An air cylinder's length is measured by a thin wire drawn out of a box on its barrel. The rod also spins, which must not be read as length. This part holds the wire's end and stays over the box while the rod turns inside it.

- Datum: the rod's axis, at the lower face of a 6804 bearing on the rod (20 × 32 × 7 mm; the outer ring starts at 24.2 mm).
- Wire: 0.5 mm, pulling 1.6 to 3.3 N toward the box. It leaves an eyelet 52 mm from the axis, 73 mm below the datum with the rod in and 473 mm with it out. A 6 mm clamp on top holds its end.
- Above the bearing, from 7.2 mm up, stands a 25 mm round neck; from 18 mm up, a 32 mm square.
- A frame corner sweeps past: stay within 50 mm of the axis.
- Six a year.

With so little pull, strength is no issue; the arm must turn easily and stay on its bearing. I mill it from 6061-T6 flat bar.

The hub is 39 mm across and 8 mm high. Its bearing seat, 31.98 mm for a press fit, is bored 7 mm deep from below. A 1 mm lip remains on top, so the wire pulls the lip down onto the outer ring and the fit need not hold the arm alone. The lip's 29.5 mm opening clears the 25 mm neck by over 2 mm.

The wire's hole, 2 mm, is 43 mm out, which puts the arm's tip at 48 mm, inside the limit. The wire therefore slants by 9 mm. Its path is 0.6 mm longer than the straight height with the rod in and 0.1 mm with it out, an error that can be calibrated away. The arm is 10 mm wide and 3 mm thick, with 9 mm radii where it meets the hub.

The model, in CadQuery:

```python
"""Wire arm. The bearing goes in from below, so that the wire's pull holds the lip down on it."""

import cadquery as cq

LEAD_IN = 0.5
BEARING_WIDTH = 7
ARM, ARM_HUB_D, ARM_SEAT, ARM_LIP_D, ARM_LIP = 3, 39, 31.98, 29.5, 1  # the seat is N7
ARM_REACH, ARM_WIDTH, ARM_ROOT, ARM_WIRE_HOLE = 43, 10, 9, 2  # short enough to clear the frame corner that sweeps past

hub = cq.Workplane("XY").circle(ARM_HUB_D / 2).extrude(BEARING_WIDTH + ARM_LIP)

arm = (
    cq.Workplane("XY")
    .circle(ARM_HUB_D / 2)
    .extrude(ARM)
    .union(
        cq.Workplane("XY")
        .center(ARM_REACH / 2, 0)
        .slot2D(ARM_REACH + ARM_WIDTH, ARM_WIDTH)
        .extrude(ARM)
    )
    .edges("|Z")
    .filter(lambda e: 0 < e.Center().x < ARM_HUB_D / 2)
    .fillet(ARM_ROOT)
    .union(hub)
)

arm = (
    arm.faces("<Z")
    .workplane(origin=(0, 0, 0))
    .cboreHole(ARM_LIP_D, ARM_SEAT, BEARING_WIDTH)
    .faces("<Z")
    .edges(cq.selectors.RadiusNthSelector(-2))
    .chamfer(LEAD_IN)
    .faces("<Z")
    .workplane(origin=(ARM_REACH, 0, 0))
    .hole(ARM_WIRE_HOLE)
)

result = arm
```
